Full crates hang by their rims between two swinging gates on a harvesting cart. When the cart brakes, the stack must not slide lengthwise. Design the small catch on each gate that prevents it, by entering a slot in the lowest crate's side as the gate shuts.

Measure inward from the gate's inner face, which is 3 mm stainless sheet. The crate's side wall begins at 27 mm and is 3 mm thick. The upright slot in it is 10 mm wide and 60 mm high. The crate may move 1 mm each way at most, and can arrive up to 3 mm off centre. Fruit lies behind the wall, so keep intrusion to 6 mm.

Braking puts up to 100 N on one catch. Sap and wash water reach it. 100 pieces a year.

A flat finger of 3 mm stainless 304, laser-cut and welded to the gate, matches the gate's own sheet. It stands level, so the tall slot gives it free height while the gate swings.

The width does the work. The tip is 3 mm wide and finds the 10 mm slot even when the crate is 3 mm off. It widens to 8.6 mm, which leaves 0.7 mm a side, within the 1 mm allowed. This parallel part runs from 24 to 29 mm, so it bears on 2 of the wall's 3 mm. The tip ends at 34 mm, 4 mm inside the crate.

Toward the gate the finger spreads to 28 mm, for a longer weld. With 100 N at the wall, the stress is highest where the finger is 12 mm wide, 8 mm from the load: 800 / 70 = 11 MPa. Tumbling takes the sharp edges off.

The model, in OpenSCAD:

```openscad
// Gate tooth. Enters a slot in the side of the lowest full crate as the gate shuts, and holds the stack lengthwise within 1.
// Drawn in its place on the cart: the gate's inner face is x = 215, inward is -x, y runs along the cart and z is up.

$fn = 96;

CRATE = [400, 600, 140];  // Euro crate 600 x 400
CRATE_PITCH = 130;
CRATE_Y = 1530;
CRATE_BAND = 14;
CRATE_SLOTS = [10, 60, 75, 60];
BELT_TOP = 1132;
GATE_WEB = 218;
RUNNER = BELT_TOP + CRATE[2] - CRATE_BAND;
CATCH = RUNNER + CRATE_PITCH + 20;

y = CRATE_Y + CRATE_SLOTS[3];
wall = CRATE[0] / 2 - 12;
half = CRATE_SLOTS[0] / 2 - 0.7;
edge = [[GATE_WEB - 3, 14], [wall + 3, half], [wall - 2, half], [wall - 7, 1.5]];

module tooth() {
    translate([0, y, CATCH - 33])
        linear_extrude(height = 3)
            polygon(concat(
                edge,
                [for (i = [len(edge) - 1 : -1 : 0]) [edge[i][0], -edge[i][1]]]
            ));
}

tooth();
```
